Design the moving member of a miniature air cylinder: it takes air pressure in a 6 mm bore and pushes a tool. Positions are from the bore's end wall, retracted; travel is 5.1 mm.

- Rear buffer: a soft plug, 2.55 mm across and 2 mm long, with a 2.9 x 0.4 mm bead at its front end. It fills 0 to 2 mm, the first 0.4 mm bare.
- Guide band: a split acetal ring, 0.4 to 1.4 mm, bore 4.1 mm, with a central rib 0.5 mm wide and 3.6 mm inside.
- Lip seal: next in front, 4 mm inside, 1.25 mm long, pushed forward by the air.
- Return spring, 5.7 mm outside: pushes back at 3.15 mm.
- Front buffer: a soft ring, 2.4 mm inside, 3.15 to 4.15 mm.
- Guide: a 3 mm bore, 11.75 to 14.95 mm.
- Tool: M3 female, reaching back from 22.2 mm; a 2.5 mm spanner holds the rod in front of 15.2 mm.

Loads are 18 N along the rod in work, 30 N on the front buffer at proof pressure, and 7 N sideways at the tip. 8,000 a year.

Piston and rod are one turned piece of 303 stainless steel, so there is no joint for air to pass.

A 4 mm hub carries the band and seal, with 1.35 mm of room for the 1.25 mm seal. Its rear chamfer starts at 3.5 mm, inside the band's rib, and spreads the band as it is pushed on. In front, a disc 5.7 mm across and 0.4 mm thick backs the seal and seats the spring, yet clears the bore by 0.15 mm all round.

The plug sits in a 2.5 mm socket, 1.6 mm deep, with a 3 mm groove at its floor for the bead.

The shank is ground to 2.95 mm, for 0.05 mm of play. Extended, the side load bends it by 7 x 12.35 = 86 N·mm at the guide's mouth, or 34 MPa. The flats begin at 15.2 mm, so they never enter the guide. A 2.3 mm neck ends the M3 thread; it carries 7 x 5.5 = 39 N·mm, 32 MPa.

The model, in CadQuery:

```python
"""Piston rod. Origin: in the piston's rear face, with the thread toward +Z."""

import cadquery as cq

BORE = 6
THREAD = 3
MOUTH_CHAMFER, SMALL_CHAMFER = 0.15, 0.1
LENGTH = 16
END_WALL = 0.8
SOCKET_D, SOCKET_DEPTH = 2.5, 1.6
BEAD_D, BEAD_W = 2.9, 0.4
BEAD_GROOVE_D, BEAD_GROOVE_W = BEAD_D + 0.1, BEAD_W + 0.1
PLUG_PROUD = 0.4
BAND_L = 1
RIB_D, RIB_W = 3.6, 0.5  # the rib inside it snaps into the piston and bears on the groove's floor
RIB_START = (BAND_L - RIB_W) / 2
RIB_GROOVE_W = RIB_W + 0.05
PISTON_Y = END_WALL + PLUG_PROUD
HUB_D = 4  # carries the band and the seal
HUB_END_D = RIB_D - 0.1  # the hub's chamfer starts inside the band's rib, and spreads it
SEAL_ROOM = 1.35
HUB_L = BAND_L + SEAL_ROOM
DISC_D, DISC_T = BORE - 0.3, 0.4  # backs the seal and seats the spring
PISTON_L = HUB_L + DISC_T
BUFFER_HOLE_D = 2.4
BUFFER_T = 1
BUFFER_GROOVE_W = BUFFER_T + 0.1
GUIDE_D = 3
PROJECTION = 7
ROD_D = GUIDE_D - 0.05
ROD_END_L = 5.5  # thread and neck
NECK_D, NECK_L = 2.3, 0.9
FLATS_AF, FLATS_L = 2.5, 1.5  # for a 2.5 mm spanner
THREAD_CHAMFER = (THREAD - NECK_D) / 2
ROD_L = LENGTH + PROJECTION - PISTON_Y  # with the piston
SHANK_START, SHANK_END = PISTON_L + BUFFER_GROOVE_W, ROD_L - ROD_END_L

rod = (
    cq.Workplane("XZ")
    .polyline(
        [
            (0, 0),
            (HUB_END_D / 2, 0),
            (HUB_D / 2, MOUTH_CHAMFER),
            # the guide band's groove
            (HUB_D / 2, RIB_START),
            (RIB_D / 2, RIB_START),
            (RIB_D / 2, RIB_START + RIB_GROOVE_W),
            (HUB_D / 2, RIB_START + RIB_GROOVE_W),
            (HUB_D / 2, HUB_L),
            (DISC_D / 2, HUB_L),
            (DISC_D / 2, PISTON_L),
            # buffer groove, shank, neck and thread
            (BUFFER_HOLE_D / 2, PISTON_L),
            (BUFFER_HOLE_D / 2, SHANK_START),
            (ROD_D / 2, SHANK_START),
            (ROD_D / 2, SHANK_END - SMALL_CHAMFER),
            (ROD_D / 2 - SMALL_CHAMFER, SHANK_END),
            (NECK_D / 2, SHANK_END),
            (NECK_D / 2, SHANK_END + NECK_L),
            (THREAD / 2, SHANK_END + NECK_L + THREAD_CHAMFER),
            (THREAD / 2, ROD_L - THREAD_CHAMFER),
            (NECK_D / 2, ROD_L),
            (0, ROD_L),
        ]
    )
    .close()
    .revolve(360, (0, 0), (0, 1))
)

flats = (  # spanner flats
    cq.Workplane("XY", origin=(0, 0, SHANK_END))
    .pushPoints([(-(FLATS_AF + THREAD) / 2, 0), ((FLATS_AF + THREAD) / 2, 0)])
    .rect(THREAD, 2 * THREAD)
    .extrude(-FLATS_L)
)
socket = cq.Workplane("XY").circle(SOCKET_D / 2).extrude(SOCKET_DEPTH)  # the rear buffer's socket
bead_groove = (
    cq.Workplane("XY", origin=(0, 0, SOCKET_DEPTH - BEAD_GROOVE_W))
    .circle(BEAD_GROOVE_D / 2)
    .extrude(BEAD_GROOVE_W)
)

result = (
    rod.cut(flats)
    .cut(socket)
    .cut(bead_groove)
    .faces("<Z")
    .edges(cq.selectors.RadiusNthSelector(0))
    .chamfer(MOUTH_CHAMFER)
)
```
